We need a hub that winds up the paper coming off a reel of terminal strip. Distances run along its axis from the rear face of the rear bearing.

Two 6800 bearings (10 × 19 × 5) occupy 0–5 and 22–27 mm, and their housing ends at 27. A round belt, 5 mm thick, runs at 38 mm from a pulley of 30 mm pitch diameter that turns at 54 rpm. The paper comes in between 75 and 99 mm, from a reel 540 mm across whose axis lies 289 mm from the hub's; the reel's flanges stand at 70–75 and 99–104 mm. An empty hub must wind at least 5.5 m a minute. The operator threads the paper by hand and later pulls the full roll off the front end, without tools. The belt slips at 57 N, which limits the torque. The yearly number is 48.

Winding speed comes first. A belt groove of 20 mm pitch diameter raises 54 rpm to 81 rpm, and a 25 mm drum then takes up π × 0.025 × 81 = 6.4 m a minute.

Journal, groove and drum are turned as one piece in aluminium 6061, so no joint has to carry the torque. The journal is 10.01 mm, a light press in the bearings. A collar 12 mm across and 2 mm long touches only the inner ring and keeps the drum off the housing.

The belt's slip gives 57 N × 10 mm = 0.57 N m, or 46 N of pull at the drum. About 62 mm from the front bearing, that alone makes 29 N/mm² in the journal; the belt pulls much closer to the bearing. Aluminium carries this easily.

A slit 3 mm wide holds the paper's end. It is open at the front, so the end slides out with the roll. Paper wound more than 6 mm thick stands between the reel's flanges, so neither comes off alone: the operator takes off the reel's lock, which a wing screw holds, and draws reel and roll forward together.

A bare drum would not let go of a full roll. One turn wound at 46 N presses on it with 2π × 46 = 289 N and, at a friction of 0.25, resists a pull of 72 N; further turns add to that. So each hub has a U-shaped clip of 2.5 mm spring wire, which the program builds as a piece of its own beside the hub. One leg lies in the slit and the other on the drum, 45° round from it. Both start at 57 mm, 18 mm behind the paper, and the bend stands 16 mm out in front of the drum as a handle. The program draws the wire's ends square; they must be rounded, so that they don't tear the paper.

The leg in the slit is bowed by 0.5 mm, which fills the slit's width. Paper 0.1 mm thick beside it presses the bow flatter, and this grips the paper's end and holds the clip with 4 to 10 N, depending on how much the bend stiffens the leg. The other leg passes the reel's flanges with 4 mm to spare. The operator pulls the clip out first, which leaves the roll 2 mm of slack in its girth. Paper stretched by as much as 1% takes back only 0.8 mm of that, so the roll comes loose.

The clip itself gives way more easily than the roll. One turn at 46 N presses on the outer leg with 2 × 46 × sin 35° = 53 N and, rubbing on both its sides, holds it with 26 N. Only a jerk pulls that hard: in steady winding the reel's brake of 0.45 N m, at 100 mm or more from the reel's axis, holds the paper back with 4.5 N at most. Ten such turns together hold the clip with 26 N, or up to 36 N with the bowed leg's grip, an easy pull by hand, and later turns add less and less, as they slacken those beneath.

The part in CadQuery (millimetres):

```python
"""Paper hub (result).

z runs to the front from the journal's rear end, 7 mm behind the rear face of the rear bearing.
BELT_Y and PAPER_BLOCK_Y1, the front of the bearings' housing, count from the housing's middle, 12 mm in front of that face.
"""

import cadquery as cq

TIGHT = 0.01
PAPER_BEARING_BORE = 10
BEAM_D = 30
BELT_D, BELT_Y, BELT_PITCH_DS = 5, 26, (30, 20)  # it slips at 57 N; a full paper roll needs 45
PAPER_BLOCK_Y1 = BEAM_D / 2
PAPER_HUB = [(PAPER_BEARING_BORE + TIGHT, 34), (12, 2), (25, 88)]
# takes the paper's end and one leg of the wire clip, 2.5 thick
PAPER_SLIT_W, PAPER_SLIT_Y0, PAPER_SLIT_Y1, PAPER_SLIT_Z0, PAPER_SLIT_Z1 = 3, 6, 20, 59, 130
PAPER_HUB_Y = PAPER_BLOCK_Y1 - PAPER_HUB[0][1]


def slot(width, y0, y1, z0, z1):
    """A round-ended slot between two centres."""
    return (
        cq.Workplane("XZ", origin=(0, y0, (z0 + z1) / 2))
        .slot2D(z1 - z0 + width, width, 90)
        .extrude(y0 - y1)
    )


def turned(steps):
    """Revolves a row of steps (diameter, length) about z."""
    outline, z = [(0, 0)], 0
    for d, length in steps:
        outline += [(d / 2, z), (d / 2, z + length)]
        z += length
    outline.append((0, z))
    return cq.Workplane("XZ").polyline(outline).close().revolve(360, (0, 0, 0), (0, 1, 0))


def belt_groove(pitch_d, level):
    r = BELT_D / 2
    return (
        cq.Workplane("XZ")
        .moveTo(pitch_d, level - r)
        .lineTo(pitch_d / 2, level - r)
        .threePointArc((pitch_d / 2 - r, level), (pitch_d / 2, level + r))
        .lineTo(pitch_d, level + r)
        .close()
        .revolve(360, (0, 0, 0), (0, 1, 0))
    )


result = (
    turned(PAPER_HUB)
    .cut(belt_groove(BELT_PITCH_DS[1], BELT_Y - PAPER_HUB_Y))
    .cut(slot(PAPER_SLIT_W, PAPER_SLIT_Y0, PAPER_SLIT_Y1, PAPER_SLIT_Z0, PAPER_SLIT_Z1))
)
```
